- Job: carry the shaft, motor and electronics of a sealed reaction wheel turning at 6,000 rpm.
- Datum: mounting face, on the axis; heights in mm.
- Lower bearing 608 (22 across, 7 high) from 8; a 34 mm clamp disc presses its outer ring, with three M3 at radius 14.2. Below it turn a 12 mm washer and screw head, down to 3.
- Motor stator, 36 across, from 19.7 to 41.7, bonded in.
- Upper bearing's cap: 36 mm spigot, seated at 46, three M3 at radius 21.5.
- Ring-shaped circuit board, 116/52, at 19, three M3 at radius 30.
- Cover: bore 124, flange 148 across, seated at 8; O-ring 120 x 2.
- Six M4 at radius 69: three hold the cover, three pass through to the bracket.
- M12 sealed connector at radius 45, with 15 mm of thread.
- Nitrogen inside, vacuum outside. Four a year.

Everything that must be true here is round and on one axis, so the base is turned from 6061-T6. Bearing seat and stator bore are cut in one chucking, which keeps the motor's air gap even. The upper bearing's cap centres in that same bore.

The bearing seat is 22.02 mm, a slip fit. The ledge beside it stands 0.2 mm below the bearing's nominal top, so that the clamp disc pinches the ring and not the base. Under it the bore stops at 2.5 mm, which clears the screw head and leaves a closed floor.

A 608 of normal class may be 0.12 mm under its 7 mm. With the ledge only 0.1 mm down, the disc would then land on it and leave the ring 0.02 mm loose. At 14.8 mm the ledge leaves 0.08 mm of pinch on the thinnest ring, so its 6.8 mm above the bearing's shoulder is turned to ±0.05 mm.

The column is 50 mm across round the 36 mm bore. The cap's M3 threads at radius 21.5 thus have at least 1.5 mm of metal on both sides.

A 123.9 mm spigot carries the O-ring in a groove 2.8 mm wide, whose root squeezes the 2 mm cord to 1.6 mm. The spigot is solid up to 15 mm, which gives the connector its full thread.

The model, in CadQuery:

```python
"""Wheel base."""

import math
import cadquery as cq

PITCH = {3: 0.5, 4: 0.7, 5: 0.8, 6: 1.0, 8: 1.25, 10: 1.5, 12: 1.75, 16: 2.0, 20: 2.5}
CLEAR = {3: 3.4, 4: 4.5, 5: 5.5, 6: 6.6, 8: 9, 10: 11}
CORE = {3: 2.5, 4: 3.3, 5: 4.2, 6: 5, 8: 6.8, 10: 8.5, 12: 10.2, 16: 14, 20: 17.5}
WHEEL_D = 148
WHEEL_BORE = 124
WHEEL_BASE_T = 8
WHEEL_SCREW_R = 69
SPIGOT_TOP, SEAL_Z, SEAL_CORD, SHELF_D, SHELF_Z, COLUMN_D, COLUMN_TOP = 15, 11.5, 2, 68, 19, 50, 46
BEARING = (8, 22, 7)
BEARINGS_Z = (8, 42)
STATOR = (36, 20, 22)
STATOR_Z = 19.7
BEARING_CLAMP = (34, 19.4, 1.5)
CLAMP_SCREW_R = 14.2
CLAMP_PINCH = 0.2  # a 608 of normal class may be 0.12 under its width
CAP_SCREW_R = 21.5
DRIVER_SCREW_R = 30
FEED_R = 45
SEAT_PLAY = 0.02


def polar(r, bearing):
    return r * math.cos(math.radians(bearing)), r * math.sin(math.radians(bearing))


def ring_of(r, count, start=0):
    return [polar(r, start + 360 * k / count) for k in range(count)]


def holes(body, pattern, z, d, depth):
    """Holes down from height z at each point of the pattern."""
    return body.cut(cq.Workplane("XY", origin=(0, 0, z)).pushPoints(pattern).circle(d / 2).extrude(-depth))


def tapped(body, pattern, z, d, depth):
    """Blind threads, with the core hole three pitches deeper."""
    body = holes(body, pattern, z, d, depth)
    return holes(body, pattern, z, CORE[d], depth + 3 * PITCH[d])


def turned(profile):
    """A body of revolution about z from (r, z) corners."""
    return cq.Workplane("XZ").polyline(profile).close().revolve(360, (0, 0, 0), (0, 1, 0))


WHEEL_MOUNTS, WHEEL_LID_SCREWS = ring_of(WHEEL_SCREW_R, 3, 90), ring_of(WHEEL_SCREW_R, 3, 30)
CAP_SPOTS, DRIVER_SPOTS, CLAMP_SPOTS = (ring_of(r, 3, 60) for r in (CAP_SCREW_R, DRIVER_SCREW_R, CLAMP_SCREW_R))
SEAL_ROOT = WHEEL_BORE / 2 - 0.8 * SEAL_CORD
CLAMP_Z, WELL_Z = BEARINGS_Z[0] + BEARING[2], 2.5

spigot, seat, stator = WHEEL_BORE / 2 - 0.05, (BEARING[1] + SEAT_PLAY) / 2, STATOR[0] / 2
groove, room, ledge = (SEAL_Z - 1.4, SEAL_Z + 1.4), BEARING_CLAMP[0] / 2 + 0.25, CLAMP_Z - CLAMP_PINCH
base = turned([(0, 0), (WHEEL_D / 2, 0), (WHEEL_D / 2, WHEEL_BASE_T), (spigot, WHEEL_BASE_T), (spigot, groove[0]), (SEAL_ROOT, groove[0]), (SEAL_ROOT, groove[1]),
               (spigot, groove[1]), (spigot, SPIGOT_TOP - 0.7), (spigot - 0.7, SPIGOT_TOP), (SHELF_D / 2, SPIGOT_TOP), (SHELF_D / 2, SHELF_Z), (COLUMN_D / 2, SHELF_Z),
               (COLUMN_D / 2, COLUMN_TOP), (stator + 0.5, COLUMN_TOP), (stator, COLUMN_TOP - 0.5), (stator, STATOR_Z), (room, STATOR_Z), (room, ledge),
               (seat + 0.5, ledge), (seat, ledge - 0.5), (seat, BEARINGS_Z[0]), (9, BEARINGS_Z[0]), (9, WELL_Z), (0, WELL_Z)])
base = holes(base, WHEEL_MOUNTS, WHEEL_BASE_T, CLEAR[4], WHEEL_BASE_T)
base = holes(base, WHEEL_LID_SCREWS, WHEEL_BASE_T, 4, WHEEL_BASE_T)
base = holes(base, [(FEED_R, 0)], SPIGOT_TOP, 12, SPIGOT_TOP)
base = tapped(base, CAP_SPOTS, COLUMN_TOP, 3, 7)
base = tapped(base, DRIVER_SPOTS, SHELF_Z, 3, 8)
base = tapped(base, CLAMP_SPOTS, ledge, 3, 8)

result = base
```
